Sixty thousand a year are needed of the hub that holds three nylon tufts under the front corner of a robot vacuum and sweeps dirt inward, clockwise from above, at 160 rpm. Heights are from the floor, on the brush's axis: the drive shaft comes down from a shoulder at 19 mm to its end at 12.5 mm, 7.14 mm across with two flats 5.14 mm apart at the shoulder, tapers to 7 and 5 mm at the end, and has a hole for a 2.9 mm screw there. The hub turns in a round recess whose roof is at 22.5 mm and whose radius narrows from 16.6 mm at a height of 16.5 mm to 16.5 mm at 21.5 mm; below 14 mm it flares, to a radius of 25 mm at the robot's underside, 10 mm up. Toward the robot's corner the underside ramps up to the height of the roof, so that over about a quarter of its round the recess has no wall. Round the shaft a bearing boss 15.7 mm across hangs from the roof down to 19.5 mm. The tufts are 78 mm long, bound to 2.9 mm at the root, and must lie on the floor out to about 79 mm. It meets hair, grit and 15 mm door sills, and 0.15 N m if it jams.

Hair and sills shape this piece. Its radius of 16 mm leaves 0.5 mm to the recess at the top and 0.7 mm at the cone's rim, and its top 1 mm to the roof, so little hair gets in behind it where the recess has a wall. Toward the robot's corner it has none, and hair meets the open 1 mm gap under the roof; what winds in there must be cleared with the hub off. Underneath it is a cone, from 8 mm above the floor at the middle to 16.5 mm at the rim: a 15 mm sill meets a slope, and the robot rides up. Three noses for the tufts stand out of the cone, down to 11.2 mm; their faces are steeper, at 60°, and their sides upright, so they can knock on the sill as the brush turns.

PA6 is tough enough for those knocks. The hub is a moulded shell with a socket for the flatted shaft, and one screw from below, its head sunk in the cone, lets the owner change the brush.

Each tuft is glued into a 3 mm hole, 7.5 mm deep, pointing 30° down so that the floor bends the bristles flat. The holes run 8 mm beside the axis and so pass the shaft's socket. Moulding three slanting holes would need three moving cores, so they are drilled afterwards, each into a face square to the drill.

The part in CadQuery (millimetres):

```python
"""Right brush hub."""

import math
import cadquery as cq

WALL = 2
DRAFT = 1
FINE_DRAFT = 0.6
CLEAR = 3.3
BRUSH_OFFSET = 8
TUFT_D, TUFT_DEEP, TUFT_DIP, TUFT_MOUTH = 3, 7.5, 30, (11, 13.3)  # its hole in the hub; the mouth's reach and height
LEDGE_Z = 22.5


def polar(r, angle, at=(0, 0)):
    return at[0] + r * math.cos(math.radians(angle)), at[1] + r * math.sin(math.radians(angle))


BRUSH_KEY, BRUSH_KEY_Z = (7, 5), (12.5, 19)
HUB_R, HUB_TOP, HUB_CONE = 16, LEDGE_Z - 1, ((6, 8), 16.5)  # the cone rides up a sill: its foot (r, z), and the height of its rim
TUFT_ANGLES = (0, 120, 240)

(foot, low), rim = HUB_CONE
top, half = BRUSH_KEY_Z[1] + 0.1, TUFT_D / 2 + 0.9


def spin(section):
    """Revolves an (r, z) section about z."""
    return cq.Workplane("XZ").polyline(section).close().revolve(360, (0, 0), (0, 1))


def disc(d, z0, z1, draft=0):
    """A round of diameter d at z0 that narrows toward z1 by the draft angle."""
    inset = abs(z1 - z0) * math.tan(math.radians(draft))
    return spin([(0, z0), (d / 2, z0), (d / 2 - inset, z1), (0, z1)])


def land(draft):
    """The first tuft's land, which narrows from its top down by the draft angle."""
    inset = (top - low) * math.tan(math.radians(draft))
    y0, y1 = -BRUSH_OFFSET - half, -BRUSH_OFFSET + half
    sides = (
        cq.Workplane("YZ")
        .polyline([(y0, top), (y0 + inset, low), (y1 - inset, low), (y1, top)])
        .close()
        .extrude(20)
    )
    end = (
        cq.Workplane("XZ")
        .polyline([(2.8, top), (2.8 + inset, low), (20, low), (20, top)])
        .close()
        .extrude(20)
    )
    return sides.intersect(end).intersect(disc(2 * HUB_R - 0.6, top, low, draft))


def turned(tool):
    """The first tuft's tool at each of the tufts."""
    return [tool.rotate((0, 0, 0), (0, 0, 1), a) for a in TUFT_ANGLES]


room = spin([(0, low + 2.4), (foot, low + 2.4), (HUB_R - 1.9, rim + 0.8), (HUB_R - 1.8, HUB_TOP), (0, HUB_TOP)])
for tool in turned(land(-DRAFT)):
    room = room.cut(tool)
room = room.cut(disc(10.4, BRUSH_KEY_Z[1] - 0.3, low, -DRAFT))

lip = polar(-half, 90 - TUFT_DIP, TUFT_MOUTH)
nose = (  # its face is square to the drill
    cq.Workplane("XZ")
    .polyline([lip, polar(8, 90 - TUFT_DIP, lip), polar(8, 180 - TUFT_DIP, lip)])
    .close()
    .extrude(20)
    .intersect(land(DRAFT))
)

key_half = (BRUSH_KEY[1] + 0.1) / 2
key_top_half = key_half + (HUB_TOP - BRUSH_KEY_Z[0]) * math.tan(math.radians(FINE_DRAFT))
key = (
    cq.Workplane("YZ")
    .polyline([
        (-key_half, BRUSH_KEY_Z[0]),
        (key_half, BRUSH_KEY_Z[0]),
        (key_top_half, HUB_TOP),
        (-key_top_half, HUB_TOP),
    ])
    .close()
    .extrude(5, both=True)
    .intersect(disc(BRUSH_KEY[0] + 0.1, BRUSH_KEY_Z[0], HUB_TOP, -FINE_DRAFT))
)

# As moulded, before the tufts' holes are drilled.
hub = spin([(0, low), (foot, low), (HUB_R - 0.1, rim), (HUB_R, HUB_TOP), (0, HUB_TOP)])
for tool in turned(nose):
    hub = hub.union(tool)
hub = (
    hub.cut(room)
    .cut(key)
    .cut(disc(6.4, low, BRUSH_KEY_Z[0] - WALL, DRAFT))
    .cut(disc(CLEAR, low, BRUSH_KEY_Z[0]))
)

out, rise = polar(1, -TUFT_DIP)
mouth = cq.Plane(
    origin=(TUFT_MOUTH[0], -BRUSH_OFFSET, TUFT_MOUTH[1]),
    xDir=(0, 1, 0),
    normal=(out, 0, rise),
)
tuft_hole = cq.Workplane(mouth).workplane(offset=-TUFT_DEEP).circle(TUFT_D / 2).extrude(TUFT_DEEP + 1)
for tool in turned(tuft_hole):
    hub = hub.cut(tool)

result = hub
```
